Two small wheels behind a power wheelchair catch it if it rocks backwards. They touch the floor only then.

- Each turns on the 10 mm shoulder of a screw, between a flat arm and the screw's 14 mm head, which are 12.5 apart.
- The shoulder's axis is 80 above the floor. The chair drives over 40 mm kerbs, so keep the tread at least 45 up.
- Load: 470 N on one wheel, a quarter of the laden chair, for seconds at a time.
- It must not mark floors in museums and airports.
- Rain and grit; nobody will grease it.
- 6,000 a year.

A wheel that rolls for seconds needs no bearing. I mould it in one piece from TPU, which is soft on floors and runs directly on the steel shoulder. The hub is 12 mm long in the 12.5 mm gap, and its bore is 10.2 mm in the middle, opening to 10.4 at the ends for draft. At 470 N the pressure in the bore is 470 / (10 × 12) = 3.9 MPa.

With a diameter of 60 mm the tread stays 50 mm above the floor, which clears the kerb.

Rim and hub are joined by a 4 mm web, so that no section is much thicker than its neighbours. The shape is the same on both sides of the middle plane, where the mould parts, and each half pulls straight off. The tread's edges are rounded with 2.5 mm.

The part in build123d (millimetres):

```python
"""Tip wheel."""

import math
from build123d import *

EYE_T = 12
TIP_R = 30


def outline(points, inset=0.0, z=0.0):
    """A closed wire of lines and tangent arcs through points, anticlockwise, moved in by inset."""
    lines = []
    for a, b in zip(points, points[1:] + points[:1]):
        ra, rb = (p[2] if len(p) > 3 else 0 for p in (a, b))
        span = Vector(b[0] - a[0], b[1] - a[1])
        way = span.normalized().rotate(Axis.Z, -math.degrees(math.asin((rb - ra) / span.length)))
        left = Vector(-way.Y, way.X)
        lines.append((Vector(a[0], a[1], z) + left * (inset - ra), way, left))
    corners = []
    for p, (p0, way0, left0), (p1, way1, left1) in zip(points, lines[-1:] + lines, lines):
        turn = math.atan2(way0.cross(way1).Z, way0.dot(way1))
        if len(p) > 3:
            r, centre = p[2] - inset, Vector(p[0], p[1], z)
            turn = turn % math.tau if r > 0 else -(-turn % math.tau)
        elif not (p[2] or inset):
            r, centre = 0, Vector(p[0], p[1], z)
        else:
            r = math.copysign(max(p[2] - inset * math.copysign(1, turn), 0.4), turn) if p[2] else 0
            centre = p0 + left0 * r + way0 * ((p1 + left1 * r - p0 - left0 * r).dot(left1) / way0.dot(left1))
        corners.append([centre - side * r for side in (left0, left0.rotate(Axis.Z, math.degrees(turn) / 2), left1)])
    edges = []
    for arc, following, (_, way, _) in zip(corners, corners[1:] + corners[:1], lines):
        assert (following[0] - arc[2]).dot(way) > 0, f"radii too large near {arc[2]}"
        if (arc[2] - arc[0]).length > 1e-6:
            edges.append(Edge.make_three_point_arc(*arc))
        edges.append(Edge.make_line(arc[2], following[0]))
    return Wire(edges)


def turned(profile, at=(0, 0), angle=360):
    """A profile of (radius, z) or (radius, z, corner radius) turned about the upright through at."""
    wire = outline([(*p, 0)[:3] for p in profile]).moved(Location(Plane.XZ))
    return Solid.revolve(Face(wire), angle, Axis.Z).moved(Pos(*at))


half = [(5.1, 0), (5.2, EYE_T / 2), (8.5, EYE_T / 2), (8.8, 2, 1), (TIP_R - 4.4, 2, 1), (TIP_R - 4, EYE_T / 2 - 0.3), (TIP_R - 0.2, EYE_T / 2 - 0.3, 2.5), (TIP_R, 0)]
with BuildPart() as wheel:
    add(turned(half + [(r, -z, *rest) for r, z, *rest in reversed(half[1:-1])]))

result = wheel.part
```
